- Purpose: back half of an upright cable duct on the side of a machine column. It stays put when the cover comes off.
- Datum: the column's face, on its centre line, at the duct's mid-height.
- Column: two upright T-slots, 30 mm either side of the centre line, taking M5 slot nuts at any height.
- Cover: 645 mm long, its sides 89 mm apart inside. Four M4 screws enter from the sides, 15 mm off the column's face, 305 mm above and below the datum.
- Contents: eight cables and tubes, up to 9 mm thick, entering and leaving at the open ends.
- Load: duct, cover and cables, under 5 kg, at rest.
- Shop air with coolant mist.
- Quantity: 120 a year.

The base has to hold on to the column and offer the cover something to screw into. A plain U does both: 2 mm DC01, laser cut, with two folds. It is 645 mm long like the cover, and 89 mm wide outside, so the cover's sides lie against it.

Four 5.5 mm holes sit over the column's slots, 250 mm above and below the middle. The slot nuts slide, so their height needs no precision.

The side flanges are 25 mm deep. That puts the cover's screws 10 mm from the free edge, and leaves the front open for laying cables. An M4 thread in 2 mm sheet would have fewer than three turns, so the side holes are 4.5 mm clearance holes, to be backed by weld nuts on the inside.

The part in CadQuery (millimetres):

```python
"""Duct base."""

import cadquery as cq

CLEAR = {3: 3.4, 4: 4.5, 5: 5.5, 6: 6.6, 8: 9, 12: 13.5}  # ISO 273, medium
THIN = 1.5
SHEET = 2
SLOT_OFF = 30
DUCT_W = 92
DUCT_L = 645
DUCT_HOLES = 250
DUCT_LID_HOLES = 305
DEPTH = 25

half = DUCT_W / 2 - THIN

# A folded sheet: inside radii are one thickness
inside = (
    cq.Workplane("XY", origin=(-DEPTH, 0, 0))
    .box(DEPTH - SHEET, 2 * (half - SHEET), DUCT_L, centered=(False, True, True))
    .edges("|Z and >X")
    .fillet(SHEET)
)
base = (
    cq.Workplane("XY", origin=(-DEPTH, 0, 0))
    .box(DEPTH, 2 * half, DUCT_L, centered=(False, True, True))
    .edges("|Z and >X")
    .fillet(2 * SHEET)
    .cut(inside)
)

back_holes = (
    cq.Workplane("YZ")
    .rarray(2 * SLOT_OFF, 2 * DUCT_HOLES, 2, 2)
    .circle(CLEAR[5] / 2)
    .extrude(-SHEET)
)
lid_holes = (
    cq.Workplane("XZ")
    .pushPoints([(-15, -DUCT_LID_HOLES), (-15, DUCT_LID_HOLES)])
    .circle(CLEAR[4] / 2)
    .extrude(DUCT_W / 2, both=True)
)

result = base.cut(back_holes).cut(lid_holes)
```
